- A steel guard ring surrounds a centrifuge's bowl. Four of these feet hold it on the tray below.
- Datum: on the tray's top, at the ring's outer face; x points outward, z up.
- Ring: outside radius 262, wall 6.35 mm, mild steel, standing on the tray.
- Tray: 4.8 mm steel with a 9 mm hole at x 22 for an M8 bolt.
- Load: if a bucket breaks loose, 1.8 kg hits the ring at 81 m/s, an impulse of about 146 N s. The feet pass what the ring doesn't absorb to the tray.
- Room: 50 mm outward, 20 mm to each side, 60 mm high.
- The ring is bolted down from above and must come off again for service.
- 800 a year.

The foot has to join a curved wall to a flat tray and stay ductile under a blow. I fold an angle from 4.8 mm S235, which welds readily to the ring and bends before it breaks.

The upright is 45 mm high and 30 wide. Against a radius of 262 its edges stand off by only 15² / (2 × 262) = 0.4 mm, so it stays flat and the side welds bridge the gap.

The inside bend radius is 5 mm, so the flat of the foot begins 9.8 mm from the ring. The M8 head, 13 mm across, starts at 15.5 and lies fully on the flat. The foot runs 12 mm past the bolt's centre, which leaves 7.5 mm of steel beyond the hole.

How much of the blow reaches the bolts can't be settled on paper. The burst test of the whole guard has to show it.

The model, in CadQuery:

```python
"""Guard lug."""

import cadquery as cq

T1 = 1.52
T3 = 3.04
T5 = 4.76
BEND = {T1: 1.6, T3: 3.2, T5: 5}  # inside bend radius of each gauge
CLEAR = {2: 2.4, 3: 3.4, 4: 4.5, 5: 5.5, 6: 6.6, 8: 9, 12: 13.5}  # clearance holes
LUG_BOLT = 22

k = T5 + BEND[T5]
part = (
    cq.Workplane("XZ")
    .moveTo(LUG_BOLT + 12, 0)
    .lineTo(k, 0)
    .tangentArcPoint((0, k), relative=False)
    .lineTo(0, 45)
    .lineTo(T5, 45)
    .lineTo(T5, k)
    .tangentArcPoint((k, T5), relative=False)
    .lineTo(LUG_BOLT + 12, T5)
    .close()
    .extrude(15, both=True)
    .faces("<Z")
    .workplane(origin=(LUG_BOLT, 0, 0))
    .hole(CLEAR[8])
)

result = part
```
